Air is drawn from a gripper's vacuum chamber up through a mounting base into its ejector, and the joint above and the joint below the base each need a seal: two per gripper, 3,000 a year. Both joints close face to face, plastic on plastic above and plastic on aluminium below. Round the passage, each face of the base has an oblong recess with full-round ends, 1 mm deep, between an inner edge of 52 × 18 mm and an outer edge of 62 × 28 mm. The seal must hold against 86 kPa of vacuum, stay in place during hand assembly, and need less than 25 N to close, since the base is a thin moulding.

Less than 25 N of closing force rules out solid rubber over this length, so the seal is self-adhesive closed-cell foam, die cut. The adhesive keeps it in the recess until the joint is closed.

It is 1.5 mm thick. The faces meet at 1 mm, which squeezes the foam by a third whatever the screws do. The ring measures 53 × 19 mm inside and 61 × 27 mm outside, so it is 4 mm wide with 0.5 mm of play to each edge of the recess, where the squeezed foam can spread. Its area is about 560 mm²; at 30 kPa that asks for 17 N.

Vacuum draws the ring inward, against the recess's inner wall. Both joints take the same ring, so one cutting rule serves.

The part in FreeCAD (millimetres):

```python
"""Base seal, drawn round the 50 x 16 opening in the top of the vacuum chamber.

y counts from the middle of the gripper's length, so the ring's centre lies at y = -72; z counts from the ring's underside."""

import FreeCAD as App
import Part
from FreeCAD import Vector

Z = Vector(0, 0, 1)
FOAM_T = 1.5
OPENING_Y = -72
OPENING_L = 50
OPENING_W = 16
BASE_SEAL_OUTS = (1.5, 5.5)


def opening(out, z):
    """The outline of the vacuum opening, grown by out, at height z."""
    r = OPENING_W / 2 + out
    h = (OPENING_L - OPENING_W) / 2
    top = OPENING_Y + h
    bottom = OPENING_Y - h
    return Part.Wire([
        Part.LineSegment(Vector(r, bottom, z), Vector(r, top, z)).toShape(),
        Part.Arc(Vector(r, top, z), Vector(0, top + r, z), Vector(-r, top, z)).toShape(),
        Part.LineSegment(Vector(-r, top, z), Vector(-r, bottom, z)).toShape(),
        Part.Arc(Vector(-r, bottom, z), Vector(0, bottom - r, z), Vector(r, bottom, z)).toShape(),
    ])


outer = Part.Face(opening(BASE_SEAL_OUTS[1], 0))
inner = Part.Face(opening(BASE_SEAL_OUTS[0], 0))
seal = outer.cut(inner).extrude(Z * FOAM_T)

result = seal
Part.show(result)
```
